Two carving heads run along a welded steel beam on bought profile rails. The beam may be 3 mm out of true after welding, but the rails must lie straight. This part lies between the beam and one rail.

- Beam: a tube with a flat upright front face and a 7.94 mm wall.
- Rail: 1,920 mm long, 23 mm wide, level, with M6 screws every 60 mm on its centreline. The screws reach 12 mm below its seat.
- The rail's seat stands 12.7 mm in front of the beam's nominal face.
- Guide blocks pass 5.5 mm above the seat.
- Each head weighs about 800 N, shared by two rails. Tipping loads reach about 1 kN square to the seat.
- The rail needs a fixed edge to be pushed against.
- Make 120 a year.

A weld-bent beam cannot locate a rail, so the seat has to be cut after welding. I weld on a sawn mild steel flat, stress relieve the beam, and then mill the seat and shoulder together.

The flat starts 19.05 mm thick, which leaves 6.35 mm over the finished seat. With the beam 3 mm out, 3.35 mm still remains for the shoulder, which needs 3.175 mm. That height also passes 2.3 mm under the guide blocks.

The shoulder is 7 mm wide and lies below the rail, so it carries the heads' weight directly and the screws only clamp. The pad is 31.75 mm wide and leaves a 24.75 mm seat for the 23 mm rail.

There are 32 M6 threads at 60 mm pitch. They go right through the pad and on through the tube wall, so no tap has to stop in a blind hole.

CAD program (OpenSCAD, mm):

```openscad
// X rail pad. The origin lies on the finished seat, at the middle of the rail's centreline; z points forward, away from the beam, and y points up.

$fn = 96;
eps = 0.01;

HEAVY = 12.7;
RAIL_W = 23;
RAIL_PITCH = 60;
RAIL_SCREW = 6;
SHOULDER_W = 7;
SHOULDER_H = 3.175;
X_RAIL_L = 1920;
X_PAD_W = 31.75;

// Hole places along a rail, even about its middle.
function row(length, pitch) =
    let (count = floor((length - 20) / pitch) + 1)
    [for (k = [0 : count - 1]) (k - (count - 1) / 2) * pitch];

// Seat of a rail, whose edge lies so far from the screws. The threads run on through the tube's wall.
module make_pad(length, width, edge, pitch, screw) {
    side = -edge - SHOULDER_W;
    difference() {
        union() {
            translate([-length / 2, side, -HEAVY])
                cube([length, width, HEAVY]);
            translate([-length / 2, side, -HEAVY])
                cube([length, SHOULDER_W, HEAVY + SHOULDER_H]);
        }
        for (x = row(length, pitch))
            translate([x, 0, -HEAVY - eps])
                cylinder(d = screw, h = HEAVY + 2 * eps);
    }
}

make_pad(X_RAIL_L, X_PAD_W, RAIL_W / 2, RAIL_PITCH, RAIL_SCREW);
```
